Closing a rotor pod from below, this cover holds the lower bush of the rotor's shaft in line with one in the arm, and clamps the motor. From the arm's hinge axis (x) and underside (z), the shaft stands at x 72; the arm's pod, 17.2 mm outside and 15.1 inside, ends at z 5.1, with bosses for 1.4 x 7 mm screws at (71.2, ±9.5); the bush is 3 mm across and 2 long, with a 4 x 0.4 mm flange whose top lies at z 2.3, and the warm 8 mm motor lies at z 5.1 from x 47.3 to 63.3. A screwed-on lid 1.1 mm thick closes the arm up to x 44.9, a crown wheel's rim turns above z 6.2 and loads the shaft sideways with 0.83 N, a clip-on guard needs a hold at x 80, the ground is 9 mm below the arm, and 600,000 are wanted a year.

Alignment decides this piece, since the two bushes sit in different mouldings. Four ribs rise 0.8 mm into the arm's pod with 0.02 mm of play and centre the cover there. Its screws only pull it up.

It is moulded in ABS. The bush is pressed into a 2.96 mm seat in a 4.7 mm boss. The seat goes down to z 0.2 and would leave 0.5 mm of floor, so a shallow pip outside restores 1 mm.

A tongue runs from the pod to x 45 under the motor. Two saddles at x 49.2 and 60.8, bored to 7.96 mm, grip the can, and six 1.4 mm holes between them let air in. Two lips at the tongue's end rest on the arm's lid, which keeps the tongue up against the motor.

The screws' heads seat at z 0.9 in 4.8 mm bosses and end just inside the underside. A 4 mm wide lug at the outer end takes the guard.

The part in FreeCAD (millimetres):

```python
"""Rear pod cover."""

import math

import FreeCAD as App
import Part
from FreeCAD import Vector

WALL, RIB, STOUT_RIB, DRAFT, LEAST_DRAFT = 1.0, 0.9, 1.2, 0.7, 0.55
PLAY = 0.1
SMALL_SCREW = dict(d=1.4, length=4, head=2.7, high=1.16, pilot=1.1, clear=1.6, bore=2.9, boss=2.9, tower=4.7)  # the length isn't used here: this cover's screws are 7 long
SEAT = 1.2  # plastic under a screw's head unless told otherwise; this cover has 4.2
ARM_L = 72
NECK_HALF = 4.7
ARM_FLARE = 0.011
COVER_T = 1.1
COVER_SEAM = 45
HOLE_Y = 2.4
POD_R = 8.6
POD_WALL = 1.05
POD_BOTTOM = -0.3
POD_SEAM = 5.1
POD_PILOTS, PILOT_RISE, PILOT_PLAY = (55, 125, 235, 305), 0.8, 0.02  # ribs of the pod cover that centre it in the arm
POD_SCREW, POD_SEAT = (ARM_L - 0.8, 9.5), 0.9
POD_BOSS_D = 4.8
MOTOR_D = 8
MOTOR_L = 16
MOTOR_FRONT = 63.3
MOTOR_Z = 5.1
SADDLE_X, SQUEEZE = (49.2, 60.8), 0.04
BUSH_D = 3
BUSH_L = 2
BUSH_LIP = 0.4
BUSH_Z = (2.3, 9.9)  # the wheel lies over the pinion: tooth force and thrust both seat it on the upper flange, which sets the mesh
SIDES = (-1, 1)
UP = Vector(0, 0, 1)


def lean(height, draft=DRAFT):
    return abs(height) * math.tan(math.radians(draft))


def polar(radius, angle):
    return radius * math.cos(math.radians(angle)), radius * math.sin(math.radians(angle))


def pane(x, y, length, width):
    return x - length / 2, x + length / 2, y - width / 2, y + width / 2


def outline(area, z=0, grow=0, r=0):
    """A rectangle (x0, x1, y0, y1) at height z, grown all round, with corner radius r before growing."""
    x0, x1, y0, y1 = area[0] - grow, area[1] + grow, area[2] - grow, area[3] + grow
    if not r:
        corners = [Vector(x0, y0, z), Vector(x1, y0, z), Vector(x1, y1, z), Vector(x0, y1, z)]
        return Part.makePolygon(corners + corners[:1])
    r += grow
    bends = []
    for x, y, start in ((x0 + r, y0 + r, 180), (x1 - r, y0 + r, 270), (x1 - r, y1 - r, 0), (x0 + r, y1 - r, 90)):
        bends.append([Vector(x, y, z) + Vector(*polar(r, start + turn), 0) for turn in (0, 45, 90)])
    edges = []
    for bend, following in zip(bends, bends[1:] + bends[:1]):
        edges.append(Part.Arc(*bend).toShape())
        edges.append(Part.LineSegment(bend[-1], following[0]).toShape())
    return Part.Wire(edges)


def prism(area, z0, z1, grow=0, r=0):
    """The outline at z0, narrowing by the draft toward z1."""
    return Part.makeLoft([outline(area, z0, grow, r), outline(area, z1, grow - lean(z1 - z0), r)], True, True)


def peg(x, y, d, z0, z1, draft=DRAFT):
    """A round boss or hole, d across at z0, narrowing by the draft toward z1."""
    return Part.makeCone(d / 2, d / 2 - lean(z1 - z0, draft), abs(z1 - z0), Vector(x, y, z0), Vector(0, 0, z1 - z0))


def turned(profile, x=0, y=0):
    """A closed profile of (radius, z), revolved about the upright through x, y."""
    points = [Vector(x, y + r, z) for r, z in profile]
    return Part.Face(Part.makePolygon(points + points[:1])).revolve(Vector(x, y, 0), UP, 360)


def screw_seat(x, y, screw, mouth, seat, grip=SEAT):
    """Counterbore from mouth up to the head's seat, and the clearance hole above it."""
    r, clear = screw["bore"] / 2, screw["clear"] / 2
    return turned([(0, mouth), (r + lean(seat - mouth), mouth), (r, seat), (clear, seat), (clear, seat + grip + 0.2), (0, seat + grip + 0.2)], x, y)


def arm_half(x):
    return NECK_HALF + x * ARM_FLARE


def arm_plan(inset, start, end, z0, z1):
    """The inside of the arm from start to end, narrowing upward by the draft."""
    levels = []
    for z in (z0, z1):
        less = inset + z * math.tan(math.radians(DRAFT))
        root, tip = arm_half(start) - less, arm_half(end) - less
        side = [Vector(start, -root, z), Vector(end, -tip, z), Vector(end, tip, z), Vector(start, root, z)]
        levels.append(Part.makePolygon(side + side[:1]))
    return Part.makeLoft(levels, True, True)


def motor_seat():
    return Part.makeCylinder((MOTOR_D - SQUEEZE) / 2, MOTOR_L, Vector(MOTOR_FRONT - MOTOR_L, 0, MOTOR_Z), Vector(1, 0, 0))


floor, bush = POD_BOTTOM + WALL, BUSH_Z[0] - BUSH_LIP
inner = POD_R - POD_WALL
tongue = arm_half(MOTOR_FRONT) - RIB - PLAY

cover = turned([(0, POD_BOTTOM), (POD_R - 0.4, POD_BOTTOM), (POD_R - 0.07, POD_BOTTOM + 0.35), (POD_R, POD_SEAM), (0, POD_SEAM)], ARM_L)
outside = []
for side in SIDES:
    boss = peg(POD_SCREW[0], side * POD_SCREW[1], POD_BOSS_D, POD_SEAM, POD_BOTTOM)
    # the cone's seam faces the pod
    outside.append(boss.rotated(Vector(POD_SCREW[0], side * POD_SCREW[1], 0), UP, side * 90))
outside.append(prism(pane(ARM_L + POD_R - 0.3, 0, 1.6, 4), POD_SEAM, POD_BOTTOM + 0.5, r=0.5))  # lug for the guard
outside.append(peg(ARM_L, 0, 4.8, POD_BOTTOM + 0.2, POD_BOTTOM - 0.5, 30))
cover = cover.multiFuse(outside).removeSplitter()
cover = cover.cut(peg(ARM_L, 0, 2 * inner + 0.05, POD_SEAM + 1, floor, LEAST_DRAFT))
cover = cover.cut(prism((MOTOR_FRONT - 2, ARM_L - 3, -tongue, tongue), POD_SEAM + 1, WALL, grow=0.12))

cover = cover.fuse(arm_plan(RIB + PLAY, COVER_SEAM, MOTOR_FRONT + 1.7, 0, WALL)).removeSplitter()
inside = []
for side in SIDES:  # lips over the arm cover
    lip = [(0, WALL), (1.2, WALL), (1.2, 2 * COVER_T), (-1.6, 2 * COVER_T), (-1.6, COVER_T), (0, COVER_T)]
    points = [Vector(COVER_SEAM + x, side * 2.5, z) for x, z in lip]
    inside.append(Part.Face(Part.makePolygon(points + points[:1])).extrude(Vector(0, side * 1.4, 0)))
for x in SADDLE_X:
    inside.append(prism(pane(x, 0, STOUT_RIB, 2 * (arm_half(x) - RIB - 2 * PLAY)), 0.5, MOTOR_Z - 2.6).cut(motor_seat()))
inside.append(peg(ARM_L, 0, 4.7, floor - 0.3, bush))
fit, top = inner - PILOT_PLAY, POD_SEAM + PILOT_RISE
ring = turned([(fit - 1.1, floor - 0.3), (inner + 0.3, floor - 0.3), (inner + 0.3, POD_SEAM), (fit, POD_SEAM), (fit - 0.01, top - 0.3), (fit - 0.3, top), (fit - 1, top)], ARM_L)
pilot = prism((ARM_L, ARM_L + POD_R, -0.8, 0.8), floor - 0.5, top + 0.5)
inside += [ring.common(pilot.rotated(Vector(ARM_L, 0, 0), UP, angle)) for angle in POD_PILOTS]
cover = cover.multiFuse(inside).removeSplitter()

bush_from = bush + BUSH_LIP - BUSH_L - PLAY
cover = cover.cut(Part.makeCylinder((BUSH_D - SQUEEZE) / 2, bush + 1 - bush_from, Vector(ARM_L, 0, bush_from)))
for side in SIDES:
    cover = cover.cut(screw_seat(POD_SCREW[0], side * POD_SCREW[1], SMALL_SCREW, POD_BOTTOM - 0.1, POD_SEAT, POD_SEAM))
for x in (-3.8, 0, 3.8):  # cooling holes
    for side in SIDES:
        cover = cover.cut(Part.makeCylinder(0.7, WALL + 0.6, Vector(sum(SADDLE_X) / 2 + x, side * HOLE_Y, -0.5)))

result = cover.removeSplitter()
Part.show(result)
```
